- Holds the output bearing of an exoskeleton joint in its housing, seats a seal, and carries the fixed half of the joint's end stop.
- Datum: the housing face it bolts to, 82 mm across; distances run outward from it.
- The bearing's outer ring, 66 mm across, lies flush or up to 0.12 mm deep. Touch it only outside 60.5 mm diameter.
- The seal is an O-ring, 53 × 1.5 mm, on a turning 53 mm shoulder.
- M3 threads at 37 mm radius, ±20, ±60 and ±140 degrees from the stop.
- The turning arm's face is at 7 mm. Its stop slot spans radii of 30.6 to 39.8 mm, is 11.7 mm deep from the datum, and has a nylon pad in each end.
- A belt 62.2 mm across turns between 3.6 and 6.6 mm.
- Load: 64 N m on the stop, 100 N m in a blow.
- 120 a year.

A blow of 100 N m puts 100,000/36 = 2,800 N on the stop, so ring and lug are milled from one piece of 7075 and no joint between them can work loose.

The ring is 3 mm thick. A land between 60.5 and 65.6 mm stands 0.15 mm above the rim, so it still grips a bearing that lies 0.12 mm deep. The seal's seat is 55.5 mm across and squeezes the 1.5 mm cord to 1.25 mm.

The lug spans 13 degrees between radii of 32.5 and 39.4 mm, which clears the belt inside it, and ends 0.4 mm above the slot's floor. Its root is wider, 24 degrees with a 1 mm fillet, and stops 0.4 mm short of the arm's face. The nearest countersunk screws stand 20 degrees to either side and hold the ring down where the lug tries to tilt it. The bending of the ring there is still to be tested.

The model, in FreeCAD:

```python
"""Bearing clamp ring. It is turned on the housing to suit the joint and the leg.

The housing face is at z = 3, and distances outward from it run toward -Z.
"""

import math
import FreeCAD as App
import Part
from FreeCAD import Vector


def sin(angle):
    return math.sin(math.radians(angle))


def cos(angle):
    return math.cos(math.radians(angle))


def polar(radius, angle):
    return radius * cos(angle), radius * sin(angle)


UP = Vector(0, 0, 1)
CLEARANCE = {3: 3.4, 4: 4.5, 5: 5.5, 6: 6.6}
SUNK_HEAD = 2.24  # ISO 10642 head, in diameters
HOUSING_R = 41
WEB_RELIEF_D = 60.5
CLAMP_RING_T, CLAMP_RING_BORE, SEAL_SEAT_D, SEAL_SEAT_W = 3, 53.5, 55.5, 2
CLAMP_LAND_D, CLAMP_RELIEF = 65.6, 0.3
NIP = 0.15  # left open beside each clamped bearing ring, which may be 0.12 narrow
LUG_RADII, LUG_HALF, LUG_FOOT = (32.5, 39.4), 6.5, -8.3
LUG_ROOT_HALF, LUG_ROOT_FOOT, LUG_ROOT_R = 12, -3.6, 1
STOP_CORNER = 2.6
CLAMP_SCREW_R, CLAMP_SCREW_ANGLES = 37, (-140, -60, -20, 20, 60, 140)  # from the lug
CLAMP_SCREWS = [polar(CLAMP_SCREW_R, 90 + angle) for angle in CLAMP_SCREW_ANGLES]


def sunk_hole(size, spot, depth):
    """A clearance hole with its countersink, upward from the spot."""
    d = CLEARANCE[size]
    hole = Part.makeCylinder(d / 2, depth, spot, UP)
    sink = Part.makeCone(SUNK_HEAD * size / 2, d / 2, (SUNK_HEAD * size - d) / 2, spot, UP)
    return hole.fuse(sink)


def turned(profile):
    """A round piece from its half section (diameter, level)."""
    points = [Vector(d / 2, 0, z) for d, z in profile]
    face = Part.Face(Part.makePolygon(points + points[:1]))
    return face.revolve(Vector(0, 0, 0), UP, 360)


def stop_sector(first, last, radii, low, high):
    """A part of a ring between two angles and two levels."""
    inner, outer = [Part.makeCircle(radius, Vector(0, 0, low), UP, first, last) for radius in radii]
    start, end = [Part.makeLine(Vector(*polar(radii[0], angle), low), Vector(*polar(radii[1], angle), low))
                  for angle in (first, last)]
    face = Part.Face(Part.Wire([inner, end, outer, start]))
    return face.extrude(Vector(0, 0, high - low))


def stop_lug():
    return stop_sector(90 - LUG_HALF, 90 + LUG_HALF, LUG_RADII, LUG_FOOT, LUG_ROOT_FOOT)


def lug_root():
    root = stop_sector(90 - LUG_ROOT_HALF, 90 + LUG_ROOT_HALF, LUG_RADII, LUG_ROOT_FOOT, 0)
    corners = [e for e in root.Edges if e.BoundBox.ZLength > 1]
    return root.makeFillet(STOP_CORNER, corners)


top, seat = CLAMP_RING_T, CLAMP_RING_T - SEAL_SEAT_W
clamp = turned([(CLAMP_RING_BORE, 0), (2 * HOUSING_R, 0), (2 * HOUSING_R, top - NIP), (CLAMP_LAND_D, top - NIP), (CLAMP_LAND_D, top), (WEB_RELIEF_D, top),
                (WEB_RELIEF_D, top - CLAMP_RELIEF), (SEAL_SEAT_D, top - CLAMP_RELIEF), (SEAL_SEAT_D, seat), (CLAMP_RING_BORE, seat)])
clamp = clamp.fuse(lug_root()).removeSplitter()

# the joint between the lug root and the ring
joint = [e for e in clamp.Edges
         if e.BoundBox.ZLength < 0.01 and abs(e.CenterOfMass.z) < 0.01 and e.CenterOfMass.y > 30]
clamp = clamp.makeFillet(LUG_ROOT_R, joint)
clamp = clamp.fuse(stop_lug()).removeSplitter()

for x, y in CLAMP_SCREWS:
    clamp = clamp.cut(sunk_hole(3, Vector(x, y, 0), CLAMP_RING_T))

result = clamp
Part.show(result)
```
